A back-support exoskeleton has a hub behind the wearer's lower back. This part carries the removable lumbar pad in front of it.

Datum: the front face of the hub's middle foot.
- The hub has three round feet, 5 mm across, in an upright row 14.5 mm apart. Their faces are level, and each has a 2.4 mm through hole that is open to the rear. The 2.2 mm thread-forming screws that come through these holes stand 7.1 mm out of the faces.
- A 6 mm guide tube crosses between the middle and upper feet, climbing at about 30°. Its centre passes 6.7 mm above the middle foot and 2.5 mm in front of the faces. Nearby it reaches up to 8 mm forward. It must not be pinched.
- The pad is held by one patch of self-adhesive hook tape, 16 mm wide and 25 mm high, centred 8 mm below the datum. The tape's seat lies 15.1 mm in front of the foot faces.
- Load: the pad's pressure, and the peel when it is taken off for washing. No rope or strap pulls here.
- Sweat and dust.
- 3,000 a year.

The tape needs a flat seat 15.1 mm in front of the feet, with a tube passing behind it. A solid block would foul the tube, so I use a 2 mm plate on three posts.

The plate is 26 × 50 mm with 10 mm corners, which covers both the tape and the row of posts. The posts are 5 mm across at their tips, like the feet, and leave 9.5 mm between them, measured upright. Across the tube, which climbs at 30°, that is 14.5 × cos 30° − 5 = 7.6 mm, so the 6 mm tube isn't pinched. It runs close to the middle post, though: 6.7 × cos 30° − 3 − 2.5 leaves 0.3 mm at most, and it may touch there. The plate's rear face stands 13.1 mm off the feet, clear of the tube's 8 mm.

At 3,000 a year, injection moulding in PA6 makes plate and posts in one piece. Each post has a pilot hole 8.5 mm deep for a 2.2 mm thread-forming screw from the rear. A second core from the pad side hollows the post's root, which would otherwise be a thick lump that sinks under the tape. About 1.5 mm of plastic stays between the two holes. The posts taper by 0.5° a side to leave the mould.

The model, in build123d:

```python
"""Pad carrier. Three posts in front of the hub, between which the crossing tube passes, and a plate for the lumbar pad's hook tape.
y runs forward, to the wearer, and z up; the brief's datum lies at y = 6.4."""

import math
from build123d import *

SMALL_PILOT = 1.7
SMALL_BOSS = 5
CAP_SCREWS = (-14.5, 0, 14.5)
CARRIER_Y, CARRIER_T, CARRIER_SIZE = 19.5, 2, (26, 50)


def rear(y):
    """The plane at y, seen from behind: its x and y are the product's x and z."""
    return Plane.XZ.offset(-y)


def boss(at, root, tip, d, draft=1):
    """A round boss along y, d across at its tip."""
    plane = Plane((at[0], root, at[1]), z_dir=(0, tip - root, 0))
    return Solid.make_cone(d / 2 + abs(tip - root) * math.tan(math.radians(draft)), d / 2, abs(tip - root), plane)


HUB_UNDER = 6.4  # y of the front faces of the hub's three feet

with BuildPart() as part:
    with BuildSketch(rear(CARRIER_Y + CARRIER_T)):
        RectangleRounded(*CARRIER_SIZE, 10)
    extrude(amount=CARRIER_T)
    add([boss((0, z), CARRIER_Y + 1, HUB_UNDER, SMALL_BOSS, 0.5) for z in CAP_SCREWS])
    add([boss((0, z), HUB_UNDER, HUB_UNDER + 8.5, SMALL_PILOT - 0.1, 0.6) for z in CAP_SCREWS], mode=Mode.SUBTRACT)
    add([boss((0, z), CARRIER_Y + CARRIER_T, HUB_UNDER + 10, 2.6) for z in CAP_SCREWS], mode=Mode.SUBTRACT)

result = part.part
```
